Each landing leg of a spraying drone, a 20 mm tube, meets the underside of a 2 mm frame plate through this part, at 18° from square with its foot outward. Measured from the point where the leg's axis meets the plate, the tube ends 16 mm down the axis and has a cross hole for an M3 bolt, from inboard to outboard, at 32 mm, the plate has holes for M4 screws 18 mm inboard and 7 mm outboard, and its edge lies 15 mm outboard. A hard landing pushes up with 183 N at the skid, 155 mm outboard; mud and spray reach the joint, and 1,200 are needed a year.

The landing load tries to lever the leg outward, so the flange rocks on its outer edge, 14 mm outboard, and pulls on the inboard screw. The moment is 183 x (155 − 14) = 26 N m. At 32 mm from that edge the screw carries about 0.8 kN, which an M4 in 8 mm of aluminium thread holds easily.

I mill it from 6061-T6. The 18° goes into the flange's top face, so the tube's end stays square and the plate stays flat. The wedge is about 8 mm thick outboard and 20 mm inboard, which gives both blind threads their depth without breaking into the bore.

The socket is 25 mm outside and 20.1 mm inside, a wall of 2.4 mm, and grips 28 mm of tube. The M3 bolt crosses 12 mm from the mouth and keeps the tube from dropping out.

The part in build123d (millimetres):

```python
"""Leg socket. A round socket under a wedge-shaped flange that lies against the lower plate.

z runs up the leg's axis from the skid's axis, and x points outboard, square to the leg. The axis meets the plate at z = LEG_TOP, about 502.
"""

import math
from build123d import *

UP = (Align.CENTER, Align.CENTER, Align.MIN)
DOWN = (Align.CENTER, Align.CENTER, Align.MAX)
LEAD_IN = 0.5
PITCH = {3: 0.5, 4: 0.7, 5: 0.8, 8: 1.25}
CLEAR = {3: 3.4, 4: 4.5, 5: 5.5}
ARM_Z = 514
PLATE_T = 2
CLAMP_H = 17.5
LOWER_Z = ARM_Z - CLAMP_H - PLATE_T
LEG_SPLAY = 18
SKID_Z = 17
LEG_D = 20
LEG_TO = 486
LEG_TOP = (LOWER_Z - SKID_Z) / math.cos(math.radians(LEG_SPLAY))  # where the leg's axis meets the lower plate
BOSS_D = 25
LEG_SOCKET_FROM = 458
LEG_SOCKET_FLANGE = 490
LEG_SOCKET_BOLT = 470
LEG_SCREWS = (-18, 7)  # along x from the leg's axis, in the lower plate


def seat(point, outward):
    """The place of a screw's head, a nut or a hole's mouth: z points away from the work."""
    return Location(Plane(point, z_dir=outward))


def turned(outline, mode=Mode.ADD):
    """Revolves an outline of (radius, z) about z, at the current locations."""
    add(Solid.revolve(Face(Wire.make_polygon([(r, 0, z) for r, z in outline])), 360, Axis.Z), mode=mode)


def drill(d, depth):
    Cylinder(d / 2, depth, align=DOWN, mode=Mode.SUBTRACT)


def bore(d, depth):
    """A flat-bottomed seat with its lead-in."""
    turned([(0, 0), (d / 2 + LEAD_IN, 0), (d / 2, -LEAD_IN), (d / 2, -depth), (0, -depth)], Mode.SUBTRACT)


def tap_drill(size, depth):
    """Diameter and full depth of the hole for a blind thread."""
    return round(size - PITCH[size], 1), depth + 3 * PITCH[size]


def blind_tap(size, depth):
    core, deep = tap_drill(size, depth)
    turned([(0, 0), (size / 2, 0), (size / 2, -depth), (core / 2, -depth), (core / 2, -deep), (0, -deep - 0.182 * core)], Mode.SUBTRACT)


M4_TAP = 9
LEG_BORE = LEG_D + 0.1
SOCKET_FACE = Pos(0, 0, LEG_TOP) * Rot(0, LEG_SPLAY, 0)

with BuildPart() as socket:
    with BuildSketch(Plane.XY.offset(LEG_SOCKET_FLANGE)):
        with Locations((-5, 0)):
            RectangleRounded(37, BOSS_D + 1, 8)
    extrude(amount=22)
    split(bisect_by=Plane(SOCKET_FACE), keep=Keep.BOTTOM)
    with Locations((0, 0, LEG_SOCKET_FROM)):
        Cylinder(BOSS_D / 2, LEG_SOCKET_FLANGE - LEG_SOCKET_FROM, align=UP)
    with Locations(seat((0, 0, LEG_SOCKET_FROM), (0, 0, -1))):
        bore(LEG_BORE, LEG_TO - LEG_SOCKET_FROM)
    with Locations(seat((BOSS_D / 2, 0, LEG_SOCKET_BOLT), (1, 0, 0))):
        drill(CLEAR[3], BOSS_D)
    with Locations(*[SOCKET_FACE * Pos(x, 0, 0) for x in LEG_SCREWS]):
        blind_tap(4, M4_TAP)

result = socket.part
```
